Where the nose bay of an unmanned aeroplane's pod meets its equipment bay, a cross frame has to tie floors, side plates and shell together. Heights are from the shell's seam, widths from the centreline.

- Shell inside: 145 mm to each side at the seam, 85 up and 172 down, a rounded oval. The lower half is bonded on; the upper half is a hatch that lifts off.
- Floors, 6 mm thick, with 30 mm tabs: centred 80 mm out at -31, 45 out at -121 and 60 out at -147, on both sides.
- Side plates, 6 mm thick, centred 117 mm out, with tabs from -45 to -5.
- Ledges 8 mm wide with a seal on top run past along both flanks, from -6 to +10.
- Two 6 mm hatch dowels slide in lengthwise, 106 mm out at +22.
- Leads and hoses must pass above and below the top floor.
- A hard landing pushes the nose wheel up with 780 N; about 400 N enters here.
- 40 a year.

Everything here meets at slots, so I cut the frame from 6 mm birch plywood by laser. The floors and plates then locate one another while the glue sets, and no jig has to hold their heights. Varnish covers all but the bond faces.

Tab slots have 0.2 mm of play. The outline fits the lower shell to a bond line but stays 1 mm clear of the hatch, which must slide. Notches let the ledges and seals run past unbroken. The dowel holes are 6.3 mm, so the hatch finds them easily.

Two openings 184 mm wide pass leads and hoses, 70 mm high above the top floor and 58 mm below it. Their corners are rounded by 24 and 14 mm, since a sharp corner would start a crack. About 10 mm of wood stays above the top floor's slots and 12 below them, and 11 mm beside each dowel hole.

The model, in CadQuery:

```python
"""Bay frame, lying on its aft face: x runs to port, y up from the seam and z forward.

FLOOR_Z and the heights of the openings count from the runway, which lies POD_Z = 594 under the seam.
The pod's shape and FRAME_Y are given in the pod's axes instead: x to port, y aft and z up from the seam.
"""

import math
import cadquery as cq

SIDES = (1, -1)  # port, starboard
BOND = 0.12
PLY = 6
SLOT_PLAY = 0.2
POD_SKIN = 1.8
POD_Z, POD_FULL, POD_DRAFT = 594, (2.4, 2.5), 0.03
POD_ROWS = [(-972, 0, 0, 0), (-960, 27, 22, 36), (-930, 54, 40, 68), (-880, 82, 54, 100), (-800, 112, 69, 131), (-700, 132, 79, 154),
            (-550, 146, 86, 172), (-350, 151, 91, 181), (-150, 151, 97, 187), (100, 150, 100, 186), (300, 145, 95, 175), (433, 134, 60, 166)]
NOSE_Y = POD_ROWS[0][0]
POD_END = POD_ROWS[-1][0]
HATCH_DOWELS = [(-106, 22), (106, 22)]
SILL = (8, 12)
SILL_TOP = 6.2
SEAL = (4, 4)
FRAME_Y = -514  # aft face
SIDE_X = 114
SIDE_TABS, TAB_W = (-45, -5), 30
FLOOR_Z = dict(deck=566, nose=476, payload=450)  # top faces
FLOOR_TABS = dict(deck=80, nose=45, payload=60)


def sin(degrees):
    return math.sin(math.radians(degrees))


def cos(degrees):
    return math.cos(math.radians(degrees))


def between(xs, values, x):
    """The value at x on a smooth curve through the given ones that never overshoots them."""
    steps = [b - a for a, b in zip(xs, xs[1:])]
    rates = [(b - a) / h for a, b, h in zip(values, values[1:], steps)]
    slopes = [rates[0], *(2 * p * q / (p + q) if p * q > 0 else 0 for p, q in zip(rates, rates[1:])), rates[-1]]
    k = min(max(sum(start <= x for start in xs) - 1, 0), len(steps) - 1)
    t, h = (x - xs[k]) / steps[k], steps[k]
    return (1 + 2 * t) * (1 - t) ** 2 * values[k] + t * (1 - t) ** 2 * h * slopes[k] + t * t * (3 - 2 * t) * values[k + 1] + t * t * (t - 1) * h * slopes[k + 1]


def last_where(holds, low, high):
    """The greatest value between low and high for which holds() is true."""
    for _ in range(36):
        low, high = ((low + high) / 2, high) if holds((low + high) / 2) else (low, (low + high) / 2)
    return low


def spaced(start, end, count):
    return [start + (end - start) * k / (count - 1) for k in range(count)]


POD_RUN = [math.sqrt(row[0] - NOSE_Y) for row in POD_ROWS]


def pod_sizes(y, inset=0.0):
    """Half width, height and depth at y, inset under the surface."""
    size = lambda k, y: between(POD_RUN, [row[k] for row in POD_ROWS], math.sqrt(max(y - NOSE_Y, 0)))
    return [min(size(k, y - inset * sin(a)) - inset * cos(a) for a in (range(-35, 91, 5) if inset else [0])) for k in (1, 2, 3)]


def pod_point(sizes, side, angle):
    """The point (x, z) at that angle from port on the upper (1) or lower (-1) half of a section."""
    n, high = (POD_FULL[0], sizes[1]) if side > 0 else (POD_FULL[1], sizes[2])
    grow = (abs(cos(angle)) ** n + abs(sin(angle)) ** n) ** (-1 / n)
    return (sizes[0] - POD_DRAFT * high * abs(sin(angle)) * grow) * cos(angle) * grow, side * high * sin(angle) * grow


def pod_width(y, z, inset=0.0):
    sizes, side = pod_sizes(y, inset), 1 if z > 0 else -1
    return pod_point(sizes, side, last_where(lambda a: abs(pod_point(sizes, side, a)[1]) < abs(z), 0, 90))[0]


def pod_arc(sizes, side):
    return [pod_point(sizes, side, a) for a in spaced(0, 180, 25)]


def pod_body(side, inset=0.0):
    """The upper (1) or lower (-1) half of the pod; it reaches past the seam and the pod's rear end."""
    wires = []
    for run in [u * u for u in spaced(0.7, 20, 20)] + spaced(440, POD_END + 12 - NOSE_Y, 25):
        y = NOSE_Y + run + inset * max(1 - run / 400, 0)
        arc = [cq.Vector(x, y, z) for x, z in pod_arc(pod_sizes(y, inset), side)]
        past = -side * (5 + inset)
        corners = [arc[-1], cq.Vector(arc[-1].x, y, past), cq.Vector(arc[0].x, y, past), arc[0]]
        edges = [cq.Edge.makeSpline(arc, parameters=list(range(len(arc))))]
        edges += [cq.Edge.makeLine(a, b) for a, b in zip(corners, corners[1:])]
        wires.append(cq.Wire.assembleEdges(edges))
    return cq.Solid.makeLoft(wires)


def frame_half(side, y, gap):
    """The upper (1) or lower (-1) half of a frame that fits the pod's section at y, with that play under the shell."""
    window = cq.Workplane("XZ", origin=(0, y, side * 100)).rect(400, 200).val()
    section = pod_body(side, POD_SKIN + gap).intersect(cq.Face.makeFromWires(window)).Faces()[0]
    flat = section.translate(cq.Vector(0, -y, 0)).rotate(cq.Vector(0, 0, 0), cq.Vector(1, 0, 0), -90)
    return cq.Workplane(obj=cq.Solid.extrudeLinear(flat, cq.Vector(0, 0, PLY)))


def opening(half_width, low, high, radius=14):
    """The cutter for a window between two heights above the runway."""
    return (
        cq.Workplane("XY", origin=(0, (low + high) / 2 - POD_Z, 0))
        .rect(2 * half_width, high - low)
        .extrude(PLY)
        .edges("|Z")
        .fillet(radius)
    )


# The pod narrows forward, so the frame's forward face sets its outline
forward = FRAME_Y - PLY
frame = frame_half(1, forward, 1).union(frame_half(-1, forward, BOND))

# Slots for the floors and the sides
floor_slots = [(s * FLOOR_TABS[name], FLOOR_Z[name] - PLY / 2 - POD_Z) for name in FLOOR_Z for s in SIDES]
side_slots = [(s * (SIDE_X + PLY / 2), sum(SIDE_TABS) / 2) for s in SIDES]
frame = (
    frame
    .pushPoints(floor_slots).rect(TAB_W + SLOT_PLAY, PLY + SLOT_PLAY).cutBlind(PLY)
    .pushPoints(side_slots).rect(PLY + SLOT_PLAY, SIDE_TABS[1] - SIDE_TABS[0] + SLOT_PLAY).cutBlind(PLY)
)

frame = frame.cut(opening(92, 490, 548)).cut(opening(92, 576, 646, 24))

# Notches for the sills and their seals, and holes for the hatch dowels
inner = pod_width(FRAME_Y - PLY - SILL[0], SILL_TOP, POD_SKIN) - SILL[0] - 1
sill_notches = [(s * (inner + 20), SILL_TOP + (SEAL[1] - SILL[1]) / 2) for s in SIDES]
frame = (
    frame
    .pushPoints(sill_notches).rect(40, SILL[1] + SEAL[1] + SLOT_PLAY).cutBlind(PLY)
    .pushPoints(HATCH_DOWELS).circle(6.3 / 2).cutBlind(PLY)
)

result = frame
```
